This part closes a small gearbox from above and carries its motor. Datum: the output axis, z = 0 on the gearbox's top face, z up.

- Gearbox: inner wall follows two circles of radius 16.4 round (0, 0) and (18, 0). Screws of 2.6 pass through its ears at (−5, ±20.5) and (39.5, 0).
- Motor: 32 across, 43 g, upright above the cover on the output axis. Its centring boss is 6.4 across and 1.6 high; two M2.5 threads lie at (0, ±9). The pinion on its shaft reaches down into the box.
- Gear on the second axis, (18, 0): top face at z −1, tip radius 15.6. Its 2 mm steel pin ends at z 0.6 and needs its upper end held.
- Motor torque: about 5 mN m at the peak.
- Household dust; 100,000 a year.

What matters is the 18 mm between motor and pin, since it sets the gear mesh. I put both seats in one moulded plate: a 6.6 hole centres the motor's boss, and a 2.05 blind hole takes the pin's last 1.45 mm. The pin's other end is pressed into the box, so this end only needs a close slip fit.

The loads are tiny, so a flat 1.6 plate of ABS is enough, and it is just as thick as the motor's boss is high. A lip 1 wide and 0.7 deep drops inside the gearbox wall with 0.15 of clearance, and places the cover before its screws go in. A 5 mm boss round the pin reaches down to −0.85 and stays 0.15 clear of the gear.

The motor's screws enter from below. Their heads stand about 2 mm clear of the gear's teeth. Chamfers lead in the pin and the motor's boss, because both are fitted blind.

The part in FreeCAD (millimetres):

```python
"""Side gear cover."""

import FreeCAD as App
import Part
from FreeCAD import Vector
from math import atan2, degrees

THIN = 1.6
CLEAR = 3
LEAD_IN = 0.4
PIN_D = 2
SIDE_PIN_Z = -1.4
SIDE_MODULE = 0.5
SIDE_PINION_N = 11
SIDE_WHEEL_N = 61
SIDE_STAGE = SIDE_MODULE * (SIDE_PINION_N + SIDE_WHEEL_N) / 2
SIDE_CASE_H = 10
SIDE_CASE_R = 18
SIDE_SCREWS = [(-5, 20.5), (-5, -20.5), (39.5, 0)]  # about the output axis, x toward the pin
SIDE_MOTOR_SCREWS = [(0, 9), (0, -9)]


def disc(d, z0, z1, at=(0, 0)):
    return Part.makeCylinder(d / 2, z1 - z0, Vector(*at, z0))


def lead_in(d, mouth, way, at=(0, 0), size=LEAD_IN):
    """Chamfers the mouth of an upright bore that runs up (1) or down (-1) from it."""
    return Part.makeCone(d / 2 + size, d / 2 - size, 2 * size, Vector(*at, mouth), Vector(0, 0, way))


def side_plan(height, by=0):
    r = SIDE_CASE_R + by
    a, b = Vector(0, -r, 0), Vector(SIDE_STAGE, -r, 0)
    c, d = Vector(SIDE_STAGE, r, 0), Vector(0, r, 0)
    wire = Part.Wire([
        Part.LineSegment(a, b).toShape(),
        Part.Arc(b, Vector(SIDE_STAGE + r, 0, 0), c).toShape(),
        Part.LineSegment(c, d).toShape(),
        Part.Arc(d, Vector(-r, 0, 0), a).toShape(),
    ])
    return Part.Face(wire).extrude(Vector(0, 0, height))


def side_ear(x, y):
    # the cylinder's seam points into the plate
    angle = degrees(atan2(-y, SIDE_STAGE / 2 - x))
    return disc(8.4, 0, THIN, (x, y)).rotated(Vector(x, y, 0), Vector(0, 0, 1), angle)


pin = (SIDE_STAGE, 0)

flange = side_plan(THIN).multiFuse([side_ear(x, y) for x, y in SIDE_SCREWS])
lip = side_plan(-0.7, -THIN - 0.15).cut(side_plan(-0.7, -THIN - 1.15))  # locating lip
boss = disc(5, -0.85, 0, pin)
cover = flange.multiFuse([lip, boss]).removeSplitter()

cover = cover.cut(disc(PIN_D + 0.05, -1, SIDE_PIN_Z + 12.1 - SIDE_CASE_H, pin))
cover = cover.cut(lead_in(PIN_D + 0.05, -0.85, 1, pin))
cover = cover.cut(disc(6.6, 0, THIN))
cover = cover.cut(lead_in(6.6, THIN, -1, size=0.3))
for at in SIDE_MOTOR_SCREWS:
    cover = cover.cut(disc(2.8, 0, THIN, at))
for at in SIDE_SCREWS:
    cover = cover.cut(disc(CLEAR, 0, THIN, at))

result = cover
Part.show(result)
```
